- Ring float of a lake buoy: holds up 7.5 kg, plus 1 kg at times, with the datum at least 60 mm above water.
- Datum: the axis and top face of the Ø226 vessel that it slides up from below. The vessel is watertight, reaches 170 below datum and helps to carry the load.
- It stops under that vessel's Ø288 rim, 2.2 below datum. Foam pads press up on it at 130 below, centred on radius 132 at ±30° and ±150°.
- Six Ø6.5 screws pass upright on radius 134, every 60° from 0°.
- Six brackets, 6 thick, stand out to radius 137, from 133.5 to 69.5 below datum, at ±5° from the screws: 5°, ±55°, ±125° and 175°.
- Two keys, 10 wide, reach radius 127 at 5° and 175°, about 55 below datum, and must stop it turning.
- At most 600 across. Sun, fresh water, bumps against jetties. 50 a year.

Fifty hollow rings a year suit rotomoulding in HDPE: one closed moulding, no seam to leak, and a tough 4 mm wall. The mould parts at the rim's widest line, about 57 mm below datum, and the bore has 1.5° of draft both ways from there.

The ring is about 500 mm across its six lobes and 460 across the hollows. With the watertight vessel in its bore, that gives about 0.16 m² of waterplane, so the extra 1 kg sinks it 6 mm; the ring alone has about 0.12 m².

The bore is Ø229 at its tightest, 1.5 mm clear of the vessel. Six flutes, 34 mm wide and reaching radius 140, let the screws and brackets through. They are open from end to end, so the float slides straight on. The keys bear on opposite sides of two of them.

The top is moulded with a flat seat for the rim, and the belly is flat where the pads press. A 12 mm hole in the belly lets the moulding breathe and is plugged afterwards. The plug is spin-welded in, as it lies under water and is the one joint that could leak.

The part in FreeCAD (millimetres):

```python
"""Float."""

import math
import FreeCAD as App
import Part
from FreeCAD import Vector

LOBES = 6
HOLLOW = (0, 0, 1, 5, 15.5, 20, 21)  # how far the rim falls back, from a lobe's tip to the middle of a hollow
CREST_R, CREST_Z, RIM_R = 146, -1.2, 238  # the hollows grow from the crest out to the rim
SHOULDER = (258, -50, 15)  # corner of deck and rim: r, z, rounding
CHINE = (235, -85, 12)  # corner of rim and underside
BILGE, BELLY_R, BELLY_Z = (202, -89, 20), 156, -130
FLOAT_WALL, FLOAT_ROUND, FLOAT_DRAFT = 4, 7, 1.5
BORE_R, SEAT_ROUND = 114.5, 2.5  # the bore at the parting, and its upper edge
FLUTE_R, FLUTE_W, FLUTE_ROUND = 140, 34, 5  # how far a flute reaches, its width and its corners
PLUG_D, PLUG_AT = 12, (138, 90)  # the moulding's breather hole, at a radius and bearing
DOME_R = 144
WELL_WALL = 2.5
SKIM = 0.3  # faced off the top of the vessel's rim
FLANGE_T = WELL_WALL - SKIM
AXIS = Vector(0, 0, 1)


def polar(r, bearing):
    return r * math.cos(math.radians(bearing)), r * math.sin(math.radians(bearing))


def outline(*corners):
    """A face through corners (r, z), to be revolved."""
    points = [Vector(r, 0, z) for r, z in corners]
    return Part.Face(Part.makePolygon(points + points[:1]))


def float_line():
    """Deck, rim and belly through a lobe's tip, run on past the crest and the belly's flat."""
    crest, belly, bends = Vector(CREST_R, 0, CREST_Z), Vector(BELLY_R, 0, BELLY_Z), (SHOULDER, CHINE, BILGE)
    shoulder, chine, bilge = (Vector(r, 0, z) for r, z, _ in bends)
    points = [crest + (crest - shoulder) * 0.08, shoulder, chine, bilge, belly + (belly - bilge) * 0.1]
    edges, start = [], points[0]
    for before, corner, after, bend in zip(points, points[1:], points[2:], bends):
        rounding = bend[2]
        back, on = (before - corner).normalize(), (after - corner).normalize()
        half = back.getAngle(on) / 2
        reach = rounding / math.tan(half)
        middle = corner + (back + on).normalize() * (rounding / math.sin(half) - rounding)
        edges.append(Part.LineSegment(start, corner + back * reach).toShape())
        edges.append(Part.Arc(corner + back * reach, middle, corner + on * reach).toShape())
        start = corner + on * reach
    edges.append(Part.LineSegment(start, points[-1]).toShape())
    return edges


def point_and_way(edges, share):
    """The point at a share of the line's length, and the line's direction there."""
    length = share * sum(edge.Length for edge in edges)
    for edge in edges[:-1]:
        if length <= edge.Length:
            break
        length -= edge.Length
    else:
        edge = edges[-1]
    at = edge.getParameterByLength(min(length, edge.Length))
    return edge.valueAt(at), edge.tangentAt(at)


def parting_z():
    """The height at which the rim is widest."""
    return float_line()[1].Curve.Center.z


def lobed_section(r, z, share):
    """A level outline of the float; share says how much of the hollows' depth it has."""
    fall = (HOLLOW[:-1] + HOLLOW[:0:-1]) * LOBES
    points = [Vector(*polar(r - share * depth, 90 + 360 * k / len(fall)), z) for k, depth in enumerate(fall)]
    curve = Part.BSplineCurve()
    curve.interpolate(Points=points, PeriodicFlag=True, Parameters=[float(k) for k in range(len(points) + 1)])
    return Part.Wire([curve.toShape()])


def bore_section(wall, z):
    """A level outline of the bore and its flutes, a wall's thickness larger all round."""
    def arc_middle(centre, a, b, r):
        return centre + (a + b - centre * 2).normalize() * r

    # Corners between bore and flute
    foot_round = FLOAT_ROUND + 4
    foot_y = FLUTE_W / 2 + foot_round
    foot = Vector(math.sqrt((BORE_R + foot_round) ** 2 - foot_y ** 2), foot_y, 0)
    foot_a = foot * ((BORE_R + wall) / (BORE_R + foot_round))
    foot_b = foot - Vector(0, foot_round - wall, 0)
    # Corners at the flute's end
    tip_y = FLUTE_W / 2 - FLUTE_ROUND
    tip = Vector(math.sqrt((FLUTE_R - FLUTE_ROUND) ** 2 - tip_y ** 2), tip_y, 0)
    tip_a = tip + Vector(0, FLUTE_ROUND + wall, 0)
    tip_b = tip * ((FLUTE_R + wall) / (FLUTE_R - FLUTE_ROUND))

    side = [foot_a, arc_middle(foot, foot_a, foot_b, foot_round - wall), foot_b,
            tip_a, arc_middle(tip, tip_a, tip_b, FLUTE_ROUND + wall), tip_b]
    flute = [Vector(p.x, -p.y, 0) for p in side] + [Vector(FLUTE_R + wall, 0, 0)] + side[::-1]
    flute.append(Vector(*polar(BORE_R + wall, 180 / LOBES), 0))
    flute.append(App.Rotation(AXIS, 360 / LOBES).multVec(flute[0]))

    edges = []
    for k in range(LOBES):
        turn = App.Rotation(AXIS, 360 * k / LOBES)
        p = [turn.multVec(point) + Vector(0, 0, z) for point in flute]
        edges += [
            Part.Arc(p[0], p[1], p[2]).toShape(),
            Part.LineSegment(p[2], p[3]).toShape(),
            Part.Arc(p[3], p[4], p[5]).toShape(),
            Part.Arc(p[5], p[6], p[7]).toShape(),
            Part.Arc(p[7], p[8], p[9]).toShape(),
            Part.LineSegment(p[9], p[10]).toShape(),
            Part.Arc(p[10], p[11], p[12]).toShape(),
            Part.Arc(p[12], p[13], p[14]).toShape(),
        ]
    return Part.Wire(edges)


def float_body(wall=0):
    """The float as one solid; with a wall, the room inside it."""
    line, sections, rows = float_line(), [], 44
    for k in range(rows + 1):
        on, way = point_and_way(line, k / rows)
        sections.append(lobed_section(on.x + wall * way.z, on.z - wall * way.x, min(1, (on.x - CREST_R) / (RIM_R - CREST_R))))
    seat_z, near, far = -FLANGE_T - wall, BORE_R - 1, CREST_R + 30
    body = Part.makeLoft(sections, True, False, False, 8)
    # Seat for the vessel's rim, and the belly's flat
    seat = outline((0, 20), (0, BELLY_Z - 20), (far, BELLY_Z - 20), (far, BELLY_Z + wall), (near, BELLY_Z + wall), (near, seat_z), (DOME_R + 0.5, seat_z), (far, seat_z + 9),
                   (far, 20))
    body = body.cut(seat.revolve(Vector(0, 0, 0), AXIS, 360))
    # The bore's flutes pass over the vessel's brackets, take its two keys, and are the way of the six long screws
    bore = bore_section(wall, parting_z())
    wide = bore.makeOffset2D(80 * math.tan(math.radians(FLOAT_DRAFT)), join=2).Wires[0]
    for way in (1, -1):
        body = body.cut(Part.makeLoft([bore, wide.translated(Vector(0, 0, 80 * way))], True))
    for z, r in ((BELLY_Z + wall, FLOAT_ROUND), (seat_z, SEAT_ROUND)):
        if r > wall:
            edges = [e for e in body.Edges
                     if all(abs(v.Z - z) < 0.01 and math.hypot(v.X, v.Y) < FLUTE_R + wall + 3 for v in e.Vertexes)]
            body = body.makeFillet(r - wall, edges)
    return body


part = float_body().cut(float_body(FLOAT_WALL))
# The melt fills the sharp inner corner between each flute and the deck
rib = Part.makeBox(FLOAT_WALL + 2, FLUTE_W, 1.3,
                   Vector(CREST_R - (FLOAT_WALL + 2) / 2, -FLUTE_W / 2, -FLANGE_T - FLOAT_WALL - 1.3 / 2))
part = part.multiFuse([rib.rotated(Vector(0, 0, 0), AXIS, 360 * k / LOBES) for k in range(LOBES)])
part = part.cut(Part.makeCylinder(PLUG_D / 2, FLOAT_WALL + 2, Vector(*polar(*PLUG_AT), BELLY_Z - 1)))

result = part
Part.show(result)
```
